Fourteen magnets of 0.31 g each, 6.5 mm long, sit in a circle of 23.76 mm outside diameter in a small motor's rotor. This part surrounds them, closes their magnetic circuit and holds them at 40,000 rpm. It stands on an aluminium bell, whose spigot is 23.84 mm across and 1.75 mm high, and must stay on it without screws; the magnets start level with the spigot's top. From the bell's shelf to the fixed part above there is 9.7 mm, and the two must not touch. It runs in outdoor air, and the yearly need is 4,000.

The magnetic circuit calls for iron, so the ring is mild steel, turned and bored from tube in one holding and painted outside against rust.

The bore is 23.8 mm. It leaves a thin bond line round the magnets and a 0.04 mm press on the spigot. A 0.2 mm lead-in starts the press. A length of 8.9 mm covers the magnets' full length and leaves 0.8 mm to the fixed part.

The wall is 0.8 mm. At 40,000 rpm each magnet pulls with 0.00031 x 0.011 x 4,189² = 60 N. Together they give about 26 MPa of hoop stress, and the ring's own mass adds 21 MPa.

The press is the harsher load. On a rigid spigot it would pass the steel's yield, so I rely on the aluminium giving way, and the joint's grip has to be tested.

The part in build123d (millimetres):

```python
"""Rotor flux ring."""

from build123d import *

RING_D = 25.4
RING_BORE = 23.8
RING_H = 8.9
RING_LEAD = 0.2


def turned(profile):
    """Revolves a profile of (radius, z) about Z, in the part being built."""
    with BuildSketch(Plane.XZ) as section:
        Polygon(*profile, align=None)
    revolve(section.sketch, Axis.Z)


with BuildPart() as ring:
    turned([(RING_BORE / 2 + RING_LEAD, 0), (RING_D / 2, 0), (RING_D / 2, RING_H), (RING_BORE / 2, RING_H), (RING_BORE / 2, RING_LEAD)])

result = ring.part
```
